This gear takes 1,220 N m from a truck gearbox's input shaft to two countershafts on opposite sides, or straight to a sliding clutch behind it. Measured rearward from the front face of its 65 x 100 x 18 mm ball bearing, the shaft has a collar at -7 mm, a 23-tooth spline (module 2, 25°, 50 mm outside) from 12 mm, a circlip with its front face at 47 mm, and its end at 53.5 mm; the countershaft gears (35 teeth, module 5, 25°, 150 mm centres) lie from 32 to 64 mm. The clutch is 87 mm across, with 18 slots 7.5 mm wide and round-bottomed at 74 mm diameter, and its front end moves from 68 to 55 mm; everything runs in splashed oil, and 1,500 gears are made a year.

Centres of 150 mm, module 5 and a 35-tooth mate leave 25 teeth. Each mesh carries 610 N m / 62.5 mm = 9.8 kN, on a 32 mm face. The gear is forged from 16MnCr5, turned, broached, hobbed, shaped inside and carburized, which gives hard flanks over a tough core.

The hub runs forward through the bearing to the shaft's collar. It has a ground 65.02 mm seat, a 75 mm shoulder behind the bearing and a circlip groove in front.

A 17 mm recess in the rear takes the shaft's circlip and the clutch. Its last 10 mm hold 18 internal teeth, 6.9 mm wide, so they have 0.6 mm of play in the slots; 9 mm of them engage. Their noses are round like the slot bottoms. A relief of 89 mm diameter ahead of them lets the cutting tool run out, and still leaves 11.7 mm of steel under the outer teeth.

CAD program (CadQuery, mm):

```python
"""Drive gear.

Z runs rearward from the hub's front end, 7 mm ahead of the bearing's front face.
Stations (_X) run rearward from the engine's face, 167 mm ahead of the hub's front end.
"""

from math import acos, atan2, cos, degrees, hypot, pi, radians, sin, tan
import cadquery as cq


def polar(radius, angle):
    return radius * cos(radians(angle)), radius * sin(radians(angle))


EDGE = 0.8
CIRCLIP = {65: (62, 2.5, 6.3)}  # DIN 471: groove, thickness, width
MODULE, PRESSURE_ANGLE, BACKLASH = 5, 25, 0.2
DRIVE = 25  # teeth
SPLINE_MODULE = 2
MAIN_SPLINE = 23
COUNTER_ANGLE = 20  # the right countershaft lies above the main axis, the left one below
DRIVE_X = (206, 238)
DOGS = 18
DOG_D = 87
DOG_ROOT = 74
DOG_GAP = 7.5
DOG_LENGTH = 10
RECESS = 17
FIT = 0.02
HUB_D = 65
BALL = 18
SNAP = (3.5, 6)
FRONT_X = 180
FRONT_BEARING_X = FRONT_X - SNAP[1]
DRIVE_HUB_X = FRONT_BEARING_X - 7


def prism(points, start, length):
    return cq.Workplane("XY", origin=(0, 0, start)).polyline(points).close().extrude(length)


def section(outside, inside, start=0):
    """Half section (r, z) of a turned piece from rows of (diameter, to), with its edges broken."""
    def side(rows):
        begins = [start] + [to for _, to in rows]
        return [(d / 2, z - start) for (d, to), begin in zip(rows, begins) for z in (begin, to)]

    corners = side(outside) + side(inside)[::-1]
    points = []
    for a, b, c in zip(corners[-1:] + corners, corners, corners[1:] + corners[:1]):
        come, go = cq.Vector(*b) - cq.Vector(*a), cq.Vector(*c) - cq.Vector(*b)
        if come.cross(go).z > 0 and min(come.Length, go.Length) > 3 * EDGE:
            points += [(cq.Vector(*b) + step.normalized() * EDGE).toTuple()[:2] for step in (come * -1, go)]
        else:
            points.append(b)
    return points


def turned(points):
    return cq.Workplane("XZ").polyline(points).close().revolve(360, (0, 0, 0), (0, 1, 0))


def clip_groove(d, x):
    """Rows for a shaft of diameter d that has a circlip's groove from x on."""
    return [(d, x), (CIRCLIP[d][0], x + CIRCLIP[d][1] + 0.1)]


def tip_d(teeth, module=MODULE):
    return module * (teeth + 2)


def tooth_gaps(teeth, module, start, end):
    """What the hob takes away: root fillets and involute flanks, with a tooth on +X."""
    r, slope, tip = module * teeth / 2, radians(PRESSURE_ANGLE), 0.2 * module
    half, deep = pi * module / 4 + BACKLASH / 2 / cos(slope), tip - 1.25 * module

    def generated(x, y, normal):
        reach = -y / tan(normal)
        return polar(hypot(reach, r + y), degrees(atan2(reach, r + y) - (reach - x) / r))

    across = half + deep * tan(slope) - tip / cos(slope)
    root = [generated(across + tip * cos(a), deep - tip * sin(a), a) for a in (pi / 2, 0.7, slope)]
    low = deep - tip * sin(slope)
    flank = root[-1:] + [generated(half + y * tan(slope), y, slope) for y in (low * 0.7, low * 0.35, 0, module / 2, 1.05 * module)]
    other_root, other_flank = [[(x, -y) for x, y in side[::-1]] for side in (root, flank)]
    gap = (
        cq.Workplane("XY", origin=(0, 0, start))
        .moveTo(*root[0])
        .threePointArc(root[1], root[2])
        .spline(flank[1:], includeCurrent=True)
        .lineTo(r + 2 * module, 0)
        .lineTo(*other_flank[0])
        .spline(other_flank[1:], includeCurrent=True)
        .threePointArc(other_root[1], other_root[2])
        .close()
        .extrude(end - start)
        .val()
    )
    return cq.Workplane("XY").polarArray(0, 180 / teeth, 360, teeth).eachpoint(lambda place: gap.moved(place))


def spline_bore(teeth, turn=0):
    """Outline of the broach for a hub on a hobbed spline."""
    r, slope = SPLINE_MODULE * teeth / 2, radians(PRESSURE_ANGLE)
    radii = r - SPLINE_MODULE + 0.2, r - 0.4, r + 0.8, r + SPLINE_MODULE + 0.2
    rolled = [acos(r * cos(slope) / q) for q in radii]
    flank = [(q, degrees(pi / 2 / teeth + tan(slope) - slope - tan(a) + a)) for q, a in zip(radii, rolled)]
    return [polar(q, turn + k * 360 / teeth + a) for k in range(teeth) for q, a in [(q, -a) for q, a in flank] + flank[::-1]]


def spline_minor(teeth):
    return SPLINE_MODULE * (teeth - 2) + 0.4


def dog_bore(turn):
    """Outline of the clutching teeth inside a gear that stands at turn."""
    nose, middle, wall = DOG_GAP / 2 - 0.3, (DOG_ROOT + DOG_GAP) / 2, DOG_D / 2 + 0.2
    tooth = [(wall, -nose), *[(middle - nose * sin(radians(a)), -nose * cos(radians(a))) for a in (0, 35, 70, 110, 145, 180)], (wall, nose)]
    return [polar(hypot(x, y), degrees(atan2(y, x)) + k * 360 / DOGS - turn) for k in range(DOGS) for x, y in tooth]


COUNTER_TURN = COUNTER_ANGLE + 180
TURN = COUNTER_TURN + 180 + 180 / DRIVE
DOG_MINOR, RELIEF_D = DOG_ROOT + 1, DOG_D + 2

front, rear = DRIVE_X
start = DRIVE_HUB_X
dogs = rear - DOG_LENGTH
outside = clip_groove(HUB_D, start + 4.4) + [(HUB_D + FIT, start + 7 + BALL), (HUB_D + 10, front), (tip_d(DRIVE), rear)]
inside = [(spline_minor(MAIN_SPLINE), rear - RECESS), (RELIEF_D, dogs), (DOG_MINOR, rear)]

result = (
    turned(section(outside, inside, start))
    .cut(tooth_gaps(DRIVE, MODULE, front - start, rear - start))
    .cut(prism(dog_bore(TURN), dogs - start, DOG_LENGTH))
    .cut(prism(spline_bore(MAIN_SPLINE, -TURN), 0, dogs - start))
)
```
